- Closes the large opening in the right side housing of an indoor patrol robot. People and trolleys brush against it; it carries no structure.
- Datum: ground under the middle of the base; x to the robot's left, y to the rear, z up.
- It lies against the housing's inner face: a dome of radius 6,497 mm that peaks at x = −335, y = −150, z = 290. At x = −256 the top wall's inside is at z = 807 and the rear wall's at y = 422, with a corner of radius 47 between them. Both lean in 3° toward the outside; the edge radius is 23.
- Opening (y, z): from the rear edge at z = 408 through (198, 410), (121, 337), (−160, 338), (−103, 659) and (208, 684) to the top edge at y ≈ 199.
- A flat inner wall closes the housing at x = −256.
- A rubbing strip is glued on outside, z 500 to 529, from y = 190 to the rear.
- 10 a year.

The panel has to match a domed surface with two walls and a rounded edge, so flat sheet won't do. At 10 a year I vacuum-form it from 3 mm ABS in its final colour and trim it on a router. The 3° lean of the housing's walls serves as the draft.

Its outer face follows the housing's inner face with a 0.2 mm gap for glue. The outline runs past the opening by about 20 mm or more along the front, bottom and top edges, which gives a glue land and hides the trimmed edge. Toward the rear the bottom edge simply runs on straight at z = 315, which leaves over 90 mm of overlap there.

At the top and rear the panel wraps round the edge and ends 0.1 mm short of the inner wall, so that wall can be glued to it as well. No screws are needed, and none show.

The model, in CadQuery:

```python
"""Right panel."""

import math
import cadquery as cq

WALL = 3  # formed and printed shells
BOND, THIN_BOND = 0.2, 0.1  # glue line between two curved shells, and on a rim or a nearly flat face
DRAFT = 3  # degrees, on formed walls
SIDE_X, SIDE_HALF, SIDE_TOP, SIDE_REAR = 256, 338, 810, 425
SIDE_OUTLINE = [(-337, -20, 45), (SIDE_REAR, -20, 45), (SIDE_REAR, SIDE_TOP, 50), (-211, SIDE_TOP, 85), (-312, 400, 1500)]
SIDE_CROWN, SIDE_CROWN_AT, SIDE_ROUND = 6500, (-150, 290), 26
PANEL_TRIM = [(-185, 315, 20), (480, 315), (480, 860), (170, 860), (175, 705, 20), (-122, 682, 20)]
UP = (0, 0, 1)


def outline(x, corners):
    """The closed outline through corners (u, v) or (u, v, radius), drawn across X at x."""
    points = [cq.Vector(c[0], c[1]) for c in corners]
    sketch = cq.Workplane("YZ", origin=(x, 0, 0))
    for k, corner in enumerate(corners):
        here = points[k]
        back = (points[k - 1] - here).normalized()
        on = (points[(k + 1) % len(points)] - here).normalized()
        half = back.getAngle(on) / 2
        radius = corner[2] if len(corner) > 2 else 0
        run = radius / math.tan(half)
        start = here + back * run
        sketch = sketch.lineTo(start.x, start.y) if k else sketch.moveTo(start.x, start.y)
        if radius:
            middle = here + (back + on).normalized() * (radius / math.sin(half) - radius)
            end = here + on * run
            sketch = sketch.threePointArc((middle.x, middle.y), (end.x, end.y))
    return sketch.close()


def side_body(inset, run=10):
    """The body of a formed cover: drafted walls, a domed face and a rounded edge, all inset from the outside. It runs on behind its rim."""
    depth = SIDE_HALF - SIDE_X
    body = (
        outline(SIDE_X - run, SIDE_OUTLINE)
        .offset2D(run * math.tan(math.radians(DRAFT)) - inset, "intersection")
        .extrude(run + depth - inset + 1, taper=DRAFT)
    )
    centre = (SIDE_HALF - SIDE_CROWN, *SIDE_CROWN_AT)
    dome = cq.Workplane(cq.Plane(centre, xDir=(-1, 0, 0), normal=UP)).sphere(SIDE_CROWN - inset)
    return body.intersect(dome).faces("%SPHERE").edges().fillet(SIDE_ROUND - inset)


def make_left_panel():
    """A formed skin of thickness WALL, inset from the body's outside, and trimmed."""
    inset = WALL + BOND
    trim = outline(SIDE_X + THIN_BOND, PANEL_TRIM).extrude(400 - SIDE_X - THIN_BOND)
    return side_body(inset).cut(side_body(inset + WALL)).intersect(trim)


result = make_left_panel().mirror("YZ")
```
